- Holds the stator and front bearing of a 3 kW hoist motor, sheds its heat and carries it from a steel plate. 3,000 a year.
- Datum: the plate's face. The plate is 6 mm thick, with a 100 mm bore on the motor's axis and four M10 screws on a 170 mm square.
- Bearing 6205 (52 mm outside): 8 to 23.
- Stator core: 175.2 mm outside, 35 to 123; its windings, 156 mm across, reach from 13 to 145.
- At 156: an end shield with a 176.9 mm spigot and four M4 screws at radius 97, and a cap of about 220 mm square with four M10 screws on the same 170 mm square.
- Motor leads pass the plate 64 mm beside and 45 mm above the axis.
- Peak torque 37 Nm; 25% duty, air to 40 °C, splashing water.
- Our aluminium furnace holds only A380. Tooling money covers three large dies for the whole hoist.

Heat must leave through thin fins, and at 3,000 a year this large shell earns one of the three dies. It is die-cast in A380, then turned from both ends for spigot, seats and joint faces.

The barrel's wall is 5.5 mm over the stator. The core is 0.2 mm larger than its seat and is shrunk in. Over a rise of 80 K, aluminium outgrows steel by 175 × 9 × 10⁻⁶ × 80 = 0.13 mm, so the grip remains when warm.

Seven fins run round the barrel, up to 21 mm high, 3.9 mm thick at the root and drafted. Four slides form them, one for each side. They stop short of the corners, where the M10 foot screws go in from the side.

Both flanges, 11 and 12 mm thick for their screws, are pocketed from the joint faces down to 4 to 5 mm. Solid, they would cool last and turn porous. An 18 mm hole in the end wall lets the leads through, and four small bosses carry the rating plate. The fins between them rise 4 mm higher than the bosses, so the plate is bent to a radius of 230 mm, like the fins' edges, and clears them by 2 mm.

The part in build123d (millimetres):

```python
"""Motor housing. Its axis is z and y is up; the plate's face lies at z = -47, and the brief's distances run from there toward -z."""

from functools import cache
from math import copysign, cos, hypot, radians, sin, tan
from build123d import *

MAIN = (-48, -140)
BEARINGS = {"6014": (70, 110, 20), "6210": (50, 90, 20), "6205": (25, 52, 15), "6305": (25, 62, 17),
            "6204": (20, 47, 14), "6903": (17, 30, 7), "6200": (10, 30, 9)}
SLIP = 0.01
DIE_STOCK = 0.6
DRAFT = 1
ROOM_DRAFT = 1.5
LEAD_IN = 1
CAST_R = 3
DIE_R = 1.5
ROOT_R = 0.8
THREADS = {3: (0.5, 2.5), 4: (0.7, 3.3), 5: (0.8, 4.2), 6: (1, 5), 8: (1.25, 6.8), 10: (1.5, 8.5), 14: (2, 12), 16: (1.5, 14.5), 24: (2, 22)}  # pitch, tap drill
PLATE_IN, PLATE_T = 41, 6
PLATE_OUT = PLATE_IN + PLATE_T
LEAD_HOLE = (-112, -95)
CONDUIT_D = 18
SPIGOT_END = PLATE_IN + 1
MOTOR_SQUARE, FLANGE_HALF, FIN_HALF, BARREL_R = 170, 110, 114, 93
MOTOR_CORNERS = [(x * MOTOR_SQUARE / 2, y * MOTOR_SQUARE / 2) for x in (-1, 1) for y in (-1, 1)]
FOOT_FACE = -59
END_FLANGE = (-203, -192)
FINS = 7
FIRST_FIN = -75
FIN_PITCH = 16.5
FIN_ROOT = 3.9
RIB_ROOT = 4.7
FIN_LEVELS = [FIRST_FIN - FIN_PITCH * k for k in range(FINS)]
PLATE_BOSSES, PLATE_BOSS_TOP = [(FIN_LEVELS[k], x) for k in (1, -2) for x in (-52, 52)], FIN_HALF - 4
MOTOR_SPIGOT, MOUTH_D, FOOT_SEAT_D, MOTOR_FLOOR = 100, 177, 223.6, -52.5
MOUTH_CORES, FOOT_CORES = (END_FLANGE[0] - DIE_STOCK, 7, 8.2), (DIE_STOCK - PLATE_OUT, -8.5, 10.6)  # cast face, depth of the pockets, cored holes
CORE = (-170, -82)
STATOR_D = 175
FRONT_BEARING_AT = -70
SHIELD_SCREW_R = 97
SHIELD_THREAD_L = 8.2
SHIELD_DRILL_L = 9.4
CUT, COMMON = Mode.SUBTRACT, Mode.INTERSECT
ACROSS, UPWARD = Plane.YZ, Plane.ZX
ORIGIN = ((0, 0),)


def polar(r, angle):
    return r * cos(radians(angle)), r * sin(radians(angle))


def circle_of(r, count, start=0):
    return [polar(r, start + 360 * k / count) for k in range(count)]


def mirrored(points):
    """A half outline, completed about its upright axis."""
    return [*points, *[(-p[0], *p[1:]) for p in reversed(points)]]


def swapped(places):
    return [(y, x, *radius) for x, y, *radius in places]


SHIELD_SCREWS = circle_of(SHIELD_SCREW_R, 4, 45)
MOTOR_LEAD_HOLE = (LEAD_HOLE[0] - MAIN[0], LEAD_HOLE[1] - MAIN[1])


def outline(points):
    """A polygon; a third number rounds that corner."""
    if sum(a[0] * b[1] - a[1] * b[0] for a, b in zip(points, [*points[1:], points[0]])) < 0:
        points = points[::-1]
    face = Face(Wire.make_polygon([p[:2] for p in points]))
    for x, y, radius in (p for p in points if len(p) == 3):
        face = face.fillet_2d(radius, [min(face.vertices(), key=lambda v: hypot(v.X - x, v.Y - y))])
    return Sketch([face])


def oblong(x0, x1, y0, y1, radius=0):
    return outline([(x, y, radius) if radius else (x, y) for x, y in ((x0, y0), (x1, y0), (x1, y1), (x0, y1))])


def disc(d, centre=(0, 0)):
    with BuildSketch() as sketch:
        with Locations(centre):
            Circle(d / 2)
    return sketch.sketch


@cache
def cushion(half, top, bottom, waist, side_r, crown_r, corners, belly_r=None, inset=0):
    """A rectangle with bowed sides and top, and (upper, lower) corner radii; the underside is flat unless it has a radius."""
    bows = [((half - side_r, waist), side_r, 180), ((side_r - half, waist), side_r, 0), ((0, top - crown_r), crown_r, -90)]
    if belly_r:
        bows.append(((0, bottom + belly_r), belly_r, 90))
    with BuildSketch() as sketch:
        add(oblong(-half - 9, half + 9, bottom - 9 if belly_r else bottom + inset, top + 9))
        for centre, radius, seam in bows:
            with Locations(Location(centre, seam)):
                Circle(radius - inset, mode=COMMON)
        sharp = [Vector(v) for v in sketch.sketch.vertices()]
        for corner in sharp:
            fillet(sketch.vertices().sort_by_distance(corner)[0], corners[corner.Y < waist] - inset)
    return sketch.sketch


def grown(sketch, radius):
    """The largest face of a sketch, grown all round by the radius, which rounds its corners."""
    face = sketch.faces().sort_by(SortBy.AREA)[-1]
    edges, rim = face.outer_wire().order_edges(), []
    up = Vector(0, 0, copysign(radius, sum((edge @ 0).cross(edge @ 1).Z for edge in edges)))
    for edge, after in zip(edges, [*edges[1:], edges[0]]):
        start, middle, end = (edge @ t + (edge % t).cross(up) for t in (0, 0.5, 1))
        rim.append(Edge.make_line(start, end) if edge.geom_type == GeomType.LINE else Edge.make_three_point_arc(start, middle, end))
        if (edge % 1).get_angle(after % 0) > 0.01:
            rim.append(Edge.make_tangent_arc(end, edge % 1, after @ 0 + (after % 0).cross(up)))
    return Sketch([Face(Wire(rim))])


def pad(sketch, start, end, mode=Mode.ADD, plane=Plane.XY):
    extrude(plane.offset(start) * sketch, end - start, dir=plane.z_dir, mode=mode)


def boss(d, start, end, places=ORIGIN, plane=Plane.XY, mode=Mode.ADD):
    with BuildSketch() as sketch:
        with Locations(*places):
            Circle(d / 2)
    pad(sketch.sketch, start, end, mode, plane)


def hole(d, start, end, places=ORIGIN, plane=Plane.XY):
    boss(d, start, end, places, plane, CUT)


def turned(profile, mode=Mode.ADD):
    """Revolves (radius, z) points about z."""
    revolve(Plane.XZ * outline(profile), Axis.Z, mode=mode)


def groove(root, start, end, radius=0):
    """Turns a groove down to that diameter."""
    corner = (radius,) if radius else ()
    turned([(root / 2, start, *corner), (root / 2, end, *corner), (500, end), (500, start)], CUT)


def seat_profile(d, mouth, floor):
    return [(d / 2 + LEAD_IN, mouth), (d / 2, mouth + copysign(LEAD_IN, floor - mouth)), (d / 2, floor)]


def seat(d, mouth, floor, centre=(0, 0)):
    """A bore for a bearing, seal or bush, with its lead-in."""
    section = outline([(0, mouth), *seat_profile(d, mouth, floor), (0, floor)])
    revolve(Pos(centre) * (Plane.XZ * section), Axis((*centre, 0), (0, 0, 1)), mode=CUT)


def tapered(sketch, start, end, draft, radius=0, plane=Plane.XY):
    """A body that narrows by the draft from start to end, where its edges are rounded."""
    with BuildPart() as part:
        extrude(sketch, abs(end - start), dir=(0, 0, 1), taper=draft)
        if radius:
            fillet(part.faces().sort_by(Axis.Z)[-1].edges(), radius)
    return plane.offset(start) * (part.part if end > start else part.part.mirror(Plane.XY))


def solid_of(profile, mode=Mode.ADD):
    """Revolves an outline, closed along the axis."""
    turned([(0, profile[0][1]), *profile, (0, profile[-1][1])], mode)


def motor_flange(inset=0):
    return cushion(FLANGE_HALF, FLANGE_HALF, -FLANGE_HALF, 0, 340, 340, (24, 24), 340, inset)


def housing_hollow():
    """The die's core, with stock in the seats of stator and bearing"""
    seat_r, floor = BEARINGS["6205"][1] / 2, FRONT_BEARING_AT + BEARINGS["6205"][2] - DIE_STOCK
    with BuildPart() as part:
        solid_of([(STATOR_D / 2 + 0.1, END_FLANGE[0] - DIE_STOCK), (STATOR_D / 2 - 1.5, MOTOR_FLOOR, 1), (seat_r + 6, MOTOR_FLOOR, 1),
                  (seat_r + 5, FRONT_BEARING_AT - 1, 1), (seat_r - 0.3, FRONT_BEARING_AT - 1), (seat_r - 0.9, floor, ROOT_R), (seat_r - 4, floor),
                  (seat_r - 4.3, MOTOR_FLOOR + 2)])
    return part.part


def flange_cores(face, depth, pin_d, bosses=()):
    """Pockets that thin a flange from its joint face, and pins for its screw holes"""
    with BuildSketch() as sketch:
        add(motor_flange(5.5))
        add(outline([(5.5, 0), (145.5, -140), (145.5, 140)]), mode=COMMON)
        add([disc(2 * BARREL_R + 2).rotate(Axis.Z, 180), *[disc(21, place) for place in MOTOR_CORNERS], *[disc(14, place) for place in bosses]], mode=CUT)
    pocket = tapered(grown(sketch.sketch, DIE_R), face, face + depth, 3, ROOT_R)
    return [*[pocket.rotate(Axis.Z, 90 * k) for k in range(4)], *[tapered(disc(pin_d, place), face, face + depth + copysign(2.5, depth), DRAFT, 1) for place in MOTOR_CORNERS],
            *[tapered(disc(3, place), face, face + depth + 1, DRAFT, ROOT_R) for place in bosses]]


def rib_section(root, start, end):
    """The (radius, across) outline of a drafted fin or rib that is so thick on the barrel."""
    return swapped(mirrored([(root / 2 - (r - BARREL_R) * tan(radians(ROOM_DRAFT)), r) for r in (start, end)]))


def root_blend(root):
    """The fillets on both sides of its root."""
    half, sunk = root / 2, 0.05
    return swapped(mirrored([(half + 2, BARREL_R - 1), (half + 2, BARREL_R - 3 * sunk), (half - sunk, BARREL_R - sunk, DIE_R), (half - 3 * sunk, BARREL_R + 2)]))


def crossing_blend():
    """The four fillets where a fin crosses the side rib."""
    rib, fin, sunk = RIB_ROOT / 2, FIN_ROOT / 2, 0.1
    corner = [(rib + 2, fin - 2 * sunk), (rib - sunk, fin - sunk, 1), (rib - 2 * sunk, fin + 2)]
    side = [*[(x, -y, *radius) for x, y, *radius in corner[::-1]], *corner]
    return tapered(outline(mirrored(side)), BARREL_R - 0.5, FIN_HALF - 1.2, ROOM_DRAFT, plane=ACROSS)


def fin_span(inset=0):
    return outline(swapped(mirrored([(63 - inset, 63), (53 - inset, 140)])))


def cooling_fin():
    """One side of a bowed square, which is notched at the corners for the screws."""
    with BuildSketch() as plan:
        add(fin_span())
        add(Pos(FIN_HALF - 230, 0) * Rot(0, 0, 180) * disc(460), mode=COMMON)
        fillet(plan.sketch.vertices().group_by(Axis.X)[-1], CAST_R)
    with BuildPart() as root:
        turned(root_blend(FIN_ROOT))
        pad(fin_span(1.3), -5, 5, COMMON)
    with BuildPart() as part:
        turned(rib_section(FIN_ROOT, BARREL_R - 30, FIN_HALF + 12))
        pad(plan.sketch, -3, 3, COMMON)
        fillet([edge for face in part.faces().filter_by(GeomType.CONE) for edge in face.edges() if edge.center().length > BARREL_R], 1)
        hole(2 * BARREL_R - 5, -3, 3)
        add(root.part)
    return part.part


def housing_casting():
    """The die's halves form the ends, and four slides the fins."""
    mouth, foot, beyond, fin = END_FLANGE[0] - DIE_STOCK, DIE_STOCK - PLATE_OUT, FIN_HALF + 20, cooling_fin()
    barrel = [(BARREL_R + rise, level + z) for level in reversed(FIN_LEVELS) for z, rise in mirrored([(-1.5, 0), (-1, 0.3)])]
    with BuildPart() as rib:
        for section in (rib_section(RIB_ROOT, BARREL_R - 2, FIN_HALF - 0.5), root_blend(RIB_ROOT)):
            pad(outline(section), END_FLANGE[1] - 1, FOOT_FACE)
        with Locations(*[(0, 0, level) for level in FIN_LEVELS]):
            add(crossing_blend())
    with BuildPart() as part:
        solid_of([(beyond, mouth), (beyond, END_FLANGE[1] - 0.4), (BARREL_R, END_FLANGE[1] + 0.4, 2), *barrel, (BARREL_R, FOOT_FACE - 1.1, 2),
                  (beyond, FOOT_FACE - 0.3), (beyond, foot), (MOTOR_SPIGOT / 2 + 0.7, foot, ROOT_R), (MOTOR_SPIGOT / 2 + 0.4, -SPIGOT_END),
                  (MOTOR_SPIGOT / 2 - 4.5, -SPIGOT_END), (MOTOR_SPIGOT / 2 - 5, foot, ROOT_R)])
        pad(motor_flange(), mouth, -SPIGOT_END, COMMON)
        add([Pos(0, 0, level) * Rot(0, 0, 90 * k) * fin for level in FIN_LEVELS for k in range(4)])
        # The rib along each side, and the bosses for the rating plate
        add([rib.part, Rot(0, 0, 180) * rib.part, *[tapered(disc(8.4, place), 70, PLATE_BOSS_TOP, DRAFT, plane=UPWARD) for place in PLATE_BOSSES]])
        add([housing_hollow(), tapered(disc(60), foot, MOTOR_FLOOR + 2, 20, 1), *flange_cores(*MOUTH_CORES, SHIELD_SCREWS), *flange_cores(*FOOT_CORES)], mode=CUT)
    return part.part


def housing_spigot():
    return [(MOTOR_SPIGOT / 2 - 0.025 - LEAD_IN, -SPIGOT_END), (MOTOR_SPIGOT / 2 - 0.025, -SPIGOT_END - LEAD_IN), (MOTOR_SPIGOT / 2 - 0.025, -PLATE_OUT)]


def stator_seat():
    return [(MOUTH_D / 2 + 0.5, END_FLANGE[0]), (MOUTH_D / 2, END_FLANGE[0] + 0.5), (MOUTH_D / 2, CORE[0] - 4), (STATOR_D / 2, CORE[0] - 1), (STATOR_D / 2, CORE[1])]


_, outside, width = BEARINGS["6205"]
with BuildPart() as part:
    add(housing_casting())
    # Turned faces, spigot and seats
    solid_of([*housing_spigot(), (2 * FLANGE_HALF, -PLATE_OUT), (2 * FLANGE_HALF, END_FLANGE[0])], COMMON)
    solid_of(stator_seat(), CUT)
    seat(outside + SLIP, FRONT_BEARING_AT - 1, FRONT_BEARING_AT + width)
    groove(FOOT_SEAT_D, FOOT_FACE - 3, FOOT_FACE)
    hole(3, PLATE_BOSS_TOP - 8, FIN_HALF, PLATE_BOSSES, UPWARD)
    hole(CONDUIT_D, MOTOR_FLOOR - 2.4, -PLATE_OUT, [MOTOR_LEAD_HOLE])
    hole(11, FOOT_FACE, -PLATE_OUT, MOTOR_CORNERS)
    hole(10, *END_FLANGE, MOTOR_CORNERS)
    hole(4, END_FLANGE[0], END_FLANGE[0] + SHIELD_THREAD_L, SHIELD_SCREWS)
    hole(THREADS[4][1], END_FLANGE[0], END_FLANGE[0] + SHIELD_DRILL_L, SHIELD_SCREWS)

result = part.part
```
